Needed, 150 times a year: the lower guide for a press ram, hard-chromed and 74.96 mm across, which slides up and down at up to 160 mm/s and is pushed sideways with up to 600 N. The guide sits in a steel nose, in an 85 mm bore 100 mm deep that ends on a shoulder at the bottom, and a rubber buffer lies across the top; 34 mm above the shoulder, a 6 mm wide groove in that bore brings grease. The ram's other guide is a ring on its head, whose upper edge comes down to 88 mm above the bore's top at full stroke, and the play here should be about 0.04 mm, since it shows at the tool.

Play decides this part. The bore is honed to 75 mm, which leaves the ram 0.04 mm of play. A press fit would squeeze a wall only 5 mm thick and close that gap, so the outside is turned to 84.96 mm and the bush is bonded in with retaining compound.

Tin bronze runs well on hard chrome with grease. The pressure is low: 600 / (75 x 90) = 0.09 MPa, even if this bush took all the side force.

The length is there for alignment. At 100 mm the bush fills its seat, and at full stroke the two guides span 88 + 98 = 186 mm. A bush that began 50 mm above the shoulder would leave 136 mm, and the same play would tilt the ram more.

Two 4 mm holes lead grease from the nose's groove into one in the bore, 6 mm wide and 1 mm deep. The bore widens to 77 mm at both ends, so the ram enters without scraping.

CAD program (CadQuery, mm):

```python
"""Guide bush. Bonded onto the nose's shoulder with retaining compound, so that its honed bore keeps its size."""

import cadquery as cq

ram_d = 75
bush_d, bush_l, bush_seat, bush_play = 85, 100, 14, 0.04
grease_z = 48
grease_groove, grease_groove_depth, grease_bore = 6, 1, 4


def turned(points):
    """Revolves a (diameter, z) outline about z."""
    return (
        cq.Workplane("XZ")
        .polyline([(d / 2, z) for d, z in points])
        .close()
        .revolve(360, (0, 0, 0), (0, 1, 0))
    )


fit, groove = bush_d - bush_play, grease_z - bush_seat

part = turned([(ram_d + 2, 0), (fit - 1, 0), (fit, 2), (fit, bush_l), (ram_d + 2, bush_l), (ram_d, bush_l - 2), (ram_d, 2)])

grease_ring = (
    cq.Workplane("XY", origin=(0, 0, groove - grease_groove / 2))
    .circle(ram_d / 2 + grease_groove_depth)
    .extrude(grease_groove)
)

bush_ports = (
    cq.Workplane("YZ", origin=(0, 0, groove))
    .circle(grease_bore / 2)
    .extrude(bush_d / 2, both=True)
)

result = part.cut(grease_ring).cut(bush_ports)
```
